This hub lets a carousel of four shirt boards turn on a fixed upright shaft. Heights count from the shaft's shoulder, which is 48 mm across. A 40 mm journal rises 86 mm from there and takes two sealed 6008 bearings, 68 mm outside and 15 mm wide; the lower rests on the shoulder, and the upper must finish at 87 mm, where a spacer loads its inner ring. The carousel's 12 mm plate lies with its underside at 48 mm. It has an 80.6 mm centre hole and four M10 x 25 screws on a 70 mm square. A 150 N load 970 mm from the axis may tilt it. 1,000 are made a year.

Tilt matters most here, since any error at the hub grows towards boards that reach 970 mm out. The bearings therefore sit at the two ends, 72 mm between centres, and 146 Nm loads each with 2.0 kN.

The hub is turned from 120 mm S235 bar. Its body is 80 mm across, which leaves 6 mm of wall round the bearing seats. A 60 mm bore between the seats gives each outer ring a 4 mm shoulder. The seats are bored to 67.98 mm, 0.02 mm under the bearings' nominal size, with JS7 counted from that bore (±0.015 mm), and are in line within 0.04 mm.

The flange is 120 mm across and 15 mm thick, and the M10 screws engage 13 mm of it. Its upper face is cut in the same chucking as the upper seat, so the carousel's plate runs square to the shaft.

CAD program (OpenSCAD, mm):

```openscad
// Platen hub.

$fn = 192;

BEARING_D = 68;
BEARING_W = 15;
SEAT_GRIP = 0.02;
HUB_D = 80;
HUB_BORE = 60;
HUB_H = 87;
HUB_FLANGE = 120;
HUB_FLANGE_T = 15;
HUB_SEAT = 48;  // the flange is faced with the upper bore
HUB_CHAMFER = 0.8;
UNIT_BOLTS = 70;
UNIT_HOLES = [for (x = [-1, 1], y = [-1, 1]) [x * UNIT_BOLTS / 2, y * UNIT_BOLTS / 2]];

eps = 0.01;

module hub_profile() {
    hub_r = HUB_D / 2;
    bore_r = HUB_BORE / 2;
    seat_r = (BEARING_D - SEAT_GRIP) / 2;
    flange_r = HUB_FLANGE / 2;
    c = HUB_CHAMFER;

    polygon([
        // lower bearing seat
        [bore_r, BEARING_W],
        [seat_r, BEARING_W],
        [seat_r, c],
        [seat_r + c, 0],
        // outside, with the flange
        [hub_r - c, 0],
        [hub_r, c],
        [hub_r, HUB_SEAT - HUB_FLANGE_T],
        [flange_r, HUB_SEAT - HUB_FLANGE_T],
        [flange_r, HUB_SEAT],
        [hub_r, HUB_SEAT],
        [hub_r, HUB_H - c],
        [hub_r - c, HUB_H],
        // upper bearing seat
        [seat_r + c, HUB_H],
        [seat_r, HUB_H - c],
        [seat_r, HUB_H - BEARING_W],
        [bore_r, HUB_H - BEARING_W]
    ]);
}

module hub() {
    difference() {
        rotate_extrude() hub_profile();

        for (p = UNIT_HOLES)
            translate([p[0], p[1], HUB_SEAT - HUB_FLANGE_T - eps])
                cylinder(d = 10, h = HUB_FLANGE_T + 2 * eps);
    }
}

hub();
```
